Heights are from the top of the piston's hub, with the rod upright.

- Joins a dosing pump's piston to its drive nut and keeps both from turning.
- Piston: tapped M4 × 0.7, 10.5 mm deep, hub 12 mm across.
- Drive nut: round, 10.04 mm, base at 33.7 mm, with a groove centred at 38.5 mm. A 3 mm pin lies in the groove and runs in a slot at the front.
- Lead screw: 5 mm, comes down through the nut to 2.7 mm at the top of the stroke.
- Guide bore round the upper end: 16.3 mm at its tightest.
- A 5 × 2 mm magnet at 38.5 mm faces a sensor at the rear.
- Loads: push 165 N, pull 60 N; the pin takes 10 N sideways, and 165 N lengthwise when it meets an end of the slot.
- Damp air with traces of acid.
- 2,000 a year.

The screw has to disappear inside the rod, so the rod is a tube with a head. Stainless 303 resists the damp air and turns freely.

A 5.5 mm bore clears the screw and runs down to 2.5 mm above the hub, just past the screw's end. The stem is 10 mm across with a wall of 2.25 mm, and its shoulder presses on the piston's hub.

The head is 16 mm across and 12 mm long, and runs in the guide with 0.3 mm of play at the tightest place. Its 10 mm seat is 11 mm deep. The nut is pressed in and stands on the seat's floor, which takes the push. In the pull, the pin in the nut's groove backs up the press fit.

Holes for pin and magnet are drilled in a jig on opposite sides at 38.5 mm. At an end of the slot the pin presses with 165 N on 3 × 3 mm of its hole, a mean 18 MPa.

The M4 stud has a thread relief 3 mm across. It is the weakest section: 60 N / 7.07 mm² is 8.5 MPa.

CAD program (CadQuery, mm):

```python
"""Piston rod."""

from math import radians, tan
import cadquery as cq

ROD_D, ROD_L, ROD_BORE, ROD_DEEP, RUNNER_D, RUNNER_L = 10, 44.7, 5.5, 42.2, 16, 12  # the rod and its head, which runs in the frame
STUD_D = 4
STUD_L = 9.5
STUD_RELIEF = 1.1
ROD = [(1.5, -STUD_L), (STUD_D / 2, 0.5 - STUD_L), (STUD_D / 2, -STUD_RELIEF), (1.5, -STUD_RELIEF), (1.5, 0), (ROD_D / 2, 0),
       (ROD_D / 2, ROD_L - RUNNER_L - 3), (RUNNER_D / 2, ROD_L - RUNNER_L), (RUNNER_D / 2, ROD_L)]
BUSH_D = 10
BUSH_DEEP = 11
PIN_HOLE = 3.02
PIN_DOWN = 6.2
HOME_HOLE = 5.1
HOME_DEEP = 2.5


def revolved(*points):
    """The solid that an outline of (r, z) sweeps about z."""
    return cq.Workplane("XZ").polyline(points).close().revolve(360, (0, 0, 0), (0, 1, 0))


def turned(contour):
    return revolved((0, contour[0][1]), *contour, (0, contour[-1][1]))


def drilled(d, depth):
    """A hole from z = 0 down, with the drill's point."""
    return revolved((0, 0), (d / 2, 0), (d / 2, -depth), (0, -depth - d / 2 / tan(radians(59))))


pin_hole = (
    cq.Workplane("XZ", origin=(0, 0, ROD_L - PIN_DOWN))
    .circle(PIN_HOLE / 2)
    .extrude(RUNNER_D)
)
home_hole = (
    drilled(HOME_HOLE, HOME_DEEP)
    .rotate((0, 0, 0), (1, 0, 0), -90)
    .translate((0, RUNNER_D / 2, ROD_L - PIN_DOWN))
)

rod = (
    turned(ROD)
    .faces(">Z").workplane(origin=(0, 0, ROD_L)).hole(BUSH_D, BUSH_DEEP)
    .cut(drilled(ROD_BORE, ROD_DEEP).translate((0, 0, ROD_L)))
    .cut(pin_hole)
    .cut(home_hole)
)

result = rod
```
